Close the curved front of a hollow machine leg. The machine bores hinge seats in cabinet doors and stands in workshops full of wood dust; one leg holds its switchgear, the other opens into the air valve compartment.
- The leg's two side plates stand 165 mm apart, inside to inside, and are 2.5 mm thick.
- Their front edges follow one circular arc, 725 mm high from end to end and bowed 95 mm forward at mid-height, so its radius is 739 mm.
- The cover's outer face must run flush with those edges.
- It meets a foot plate at the bottom and ends level with the side plates at the top, where the table frame rests.
- It must keep its curve without pulling on its joints.
- Two legs a machine: 600 covers a year.

A single strip of 2.5 mm S235 does this, laser cut, rolled to the arc, welded between the side plates and powder coated with the leg. It is 165 mm wide, so it lies between the plates and its outer face can follow their edges.

I roll it first instead of pulling a flat strip into place. On a 738 mm mean radius the faces of 2.5 mm sheet stretch by 1.25 / 738 = 0.17%. S235 yields at about 0.11%, so a flat strip would be partly bent for good and partly sprung, and the welds would have to hold it down.

The curve has one radius over its whole length, so the rolls keep one setting. Both ends are cut square to the sheet, which leaves the blank a plain rectangle about 756 mm long, with no bevels to prepare.

The model, in OpenSCAD:

```openscad
// Leg front.

$fn = 1440;

BASE_H = 730;
LEG_W = 170;
LEG_BOW = 95;
LEG_T = 2.5;
LEG_IN = LEG_W - 2 * LEG_T;
FOOT_T = 5;
LEG_H = BASE_H - FOOT_T;
BOW_R = pow(LEG_H, 2) / (8 * LEG_BOW) + LEG_BOW / 2;

centre = BOW_R - LEG_BOW;

module leg_profile() {
    translate([centre, 0])
        intersection() {
            difference() {
                circle(BOW_R);
                circle(BOW_R - LEG_T);
            }
            polygon([[0, 0], [-2 * centre, LEG_H], [-2 * centre, -LEG_H]]);
        }
}

rotate([90, 0, 90])
    linear_extrude(LEG_IN, center = true)
        leg_profile();
```
